- Job: the fixed ring gear of a gearhead's first stage. It also centres the housings in front and behind, and keeps oil in at both joints.
- Datum: floor of the front housing's recess, positive to the rear.
- Front housing: 58.5 mm bore from -7 to 0; recess 69 mm across, 2 ±0.02 mm deep.
- Rear housing: its face closes the recess; 58.5 mm bore from 3 to 8.2.
- Four M3 screws at 45°, 135°, 225° and 315° and a 3 mm dowel at 90° pass through on a 64 mm circle; the screws pull the housings together.
- Three 39-tooth planets round a 24-tooth sun, module 0.5, 20°, straight; planets from 0 to 7.6.
- A 50 mm rotating ring ends at -4.2.
- Reaction torque 6.5 N m peak. The teeth must stay round.
- 3,000 a year.

Pressing a thin ring into a bore would bend its teeth, so the screws hold this one by a flange. The flange is 2.04 ±0.01 mm thick in the 2 ±0.02 mm recess, so it stands proud by at least 0.01 mm and is always clamped. Holding 6.5 N m at 32 mm radius with friction of 0.1 needs about 510 N per screw, easy for M3.

Sun and planets fix 24 + 2 x 39 = 102 teeth. The ring is turned from 42CrMo4 tube and broached, since straight teeth right through suit one pass. A 53.5 mm relief at the front shortens the cut to 8.5 mm. It is not hardened afterwards, so nothing distorts. Both pilots and the flange's faces are then ground true to the teeth.

The pilots are 58.49 mm, 0.01 mm under their bores. Each has a groove 0.78 mm deep for an O-ring of 1 mm cord. The tube's thinnest wall, under the front groove, is 1.7 mm. The flange keeps only 0.8 mm outside each screw hole, which is enough because friction on its faces takes the torque, not the holes' edges.

The model, in CadQuery:

```python
"""Input ring gear.

The solid's z = 0 is its front end, 3 mm ahead of the brief's datum; z runs to the rear.
Names with _Z are stations along the axis, on which the brief's datum is 44.
"""

import math
import cadquery as cq

RING_Z = 46
LEAD, BREAK = 0.5, 0.3  # lead-in chamfer, broken edge
CLOSE_SLIP = 0.01  # off a pilot that centres a mesh
MODULE, PRESSURE_ANGLE = 0.5, 20
THINNING = 0.005
RING_TEETH, ROOT_ROUND = 102, MODULE / 2
RING_TIP_D, RING_ROOT_D, RING_RELIEF_D = MODULE * (RING_TEETH - 1.8), MODULE * (RING_TEETH + 2.5), 53.5
IN_RING_Z, IN_RING_TEETH_Z, IN_RING_END_Z, IN_RING_PILOT = 41, 43.5, 52, 58.5
IN_FLANGE_Z = 44
IN_FLANGE_D = 68.8
IN_FLANGE_HOLE = 3.2
IN_FLANGE_PROUD = 0.04
GLAND_DEPTH = 0.78
PILOT_GLANDS_Z = (42, 48.5)
PILOT_GLAND_W = 1.3
TIE_PCD = 64
TIE_ANGLES = (45, 135, 225, 315)
DOWEL_ANGLE = 90
DOWEL_HOLE = 3.1


def gland(d, floor_d, z):
    """The corners of an O-ring's groove in a round face."""
    return [(d, z), (floor_d, z), (floor_d, z + PILOT_GLAND_W), (d, z + PILOT_GLAND_W)]


IN_PILOT, IN_GLAND_D, IN_FLANGE_END_Z = IN_RING_PILOT - CLOSE_SLIP, IN_RING_PILOT - 2 * GLAND_DEPTH, RING_Z + IN_FLANGE_PROUD
IN_RING_OUTSIDE = [
    (IN_PILOT, IN_RING_Z, BREAK), *gland(IN_PILOT, IN_GLAND_D, PILOT_GLANDS_Z[0]), (IN_PILOT, IN_FLANGE_Z), (IN_FLANGE_D, IN_FLANGE_Z, BREAK),
    (IN_FLANGE_D, IN_FLANGE_END_Z, BREAK), (IN_PILOT, IN_FLANGE_END_Z), *gland(IN_PILOT, IN_GLAND_D, PILOT_GLANDS_Z[1]), (IN_PILOT, IN_RING_END_Z, LEAD)]
IN_RING_BORE = [(RING_RELIEF_D, IN_RING_Z, BREAK), (RING_RELIEF_D, IN_RING_TEETH_Z), (RING_TIP_D, IN_RING_TEETH_Z), (RING_TIP_D, IN_RING_END_Z, BREAK)]


def polar(r, angle):
    return r * math.cos(math.radians(angle)), r * math.sin(math.radians(angle))


def corners(outside, bore):
    """The closed half section as (diameter, station), with its chamfers."""
    loop = [*outside, *reversed(bore)]
    points = []
    for before, (d, z, *size), after in zip(loop[-1:] + loop, loop, loop[1:] + loop[:1]):
        for other in (before, after) if size else ():
            share = size[0] / math.hypot((other[0] - d) / 2, other[1] - z)
            points.append((d + (other[0] - d) * share, z + (other[1] - z) * share))
        points += [] if size else [(d, z)]
    return points


def half_section(outside, bore, datum=0):
    """The sketch that a turned piece is revolved from; the station datum becomes its z = 0."""
    return cq.Workplane("XZ").polyline([(d / 2, z - datum) for d, z in corners(outside, bore)]).close()


def involute_flank(teeth, low_r, high_r, thinning, arcs):
    """The ends and middles of the arcs that follow one flank of the tooth on +x, as (radius, angle)."""
    pitch_r = MODULE * teeth / 2
    base_r = pitch_r * math.cos(math.radians(PRESSURE_ANGLE))

    def unwound(r):
        angle = math.acos(min(base_r / r, 1))
        return math.tan(angle) - angle

    def half(r):
        return math.degrees((math.pi * MODULE / 2 - thinning) / (2 * pitch_r) + unwound(pitch_r) - unwound(r))

    return [(r, half(r)) for r in (low_r + (high_r - low_r) * k / (2 * arcs) for k in range(2 * arcs + 1))]


def gear_outline(teeth, low_d, high_d, thinning, arcs):
    """The sketch of an involute wheel with round roots, with a tooth on +x."""
    flank = involute_flank(teeth, low_d / 2 + ROOT_ROUND, high_d / 2, thinning, arcs)
    (foot_r, foot), (tip_r, tip) = flank[0], flank[-1]
    rising = [(r, -half) for r, half in flank]
    # up one flank, over the tip, down the other flank and through the root
    tooth = [*rising, (tip_r, 0), *reversed(flank), (low_d / 2, 180 / teeth), (foot_r, 360 / teeth - foot)]
    outline = cq.Workplane("XY").moveTo(*polar(foot_r, -foot))
    for angle in around(teeth):
        points = [polar(r, a + angle) for r, a in tooth]
        for middle, end in zip(points[1::2], points[2::2]):
            outline = outline.threePointArc(middle, end)
    return outline.close()


def ring_gaps():
    return gear_outline(RING_TEETH, RING_TIP_D - 2 * ROOT_ROUND - 0.1, RING_ROOT_D, -THINNING, 1)


def spots(r, angles):
    """Places on a circle."""
    return [polar(r, a) for a in angles]


def around(count, first=0):
    return [first + 360 / count * k for k in range(count)]


ring = half_section(IN_RING_OUTSIDE, IN_RING_BORE, IN_RING_Z).revolve(360, (0, 0, 0), (0, 1, 0))
for d, angles in ((IN_FLANGE_HOLE, TIE_ANGLES), (DOWEL_HOLE, [DOWEL_ANGLE])):
    ring = ring.cut(cq.Workplane("XY").pushPoints(spots(TIE_PCD / 2, angles)).circle(d / 2).extrude(IN_RING_END_Z - IN_RING_Z))
ring = ring.cut(ring_gaps().extrude(IN_RING_END_Z - IN_RING_Z))

result = ring
```
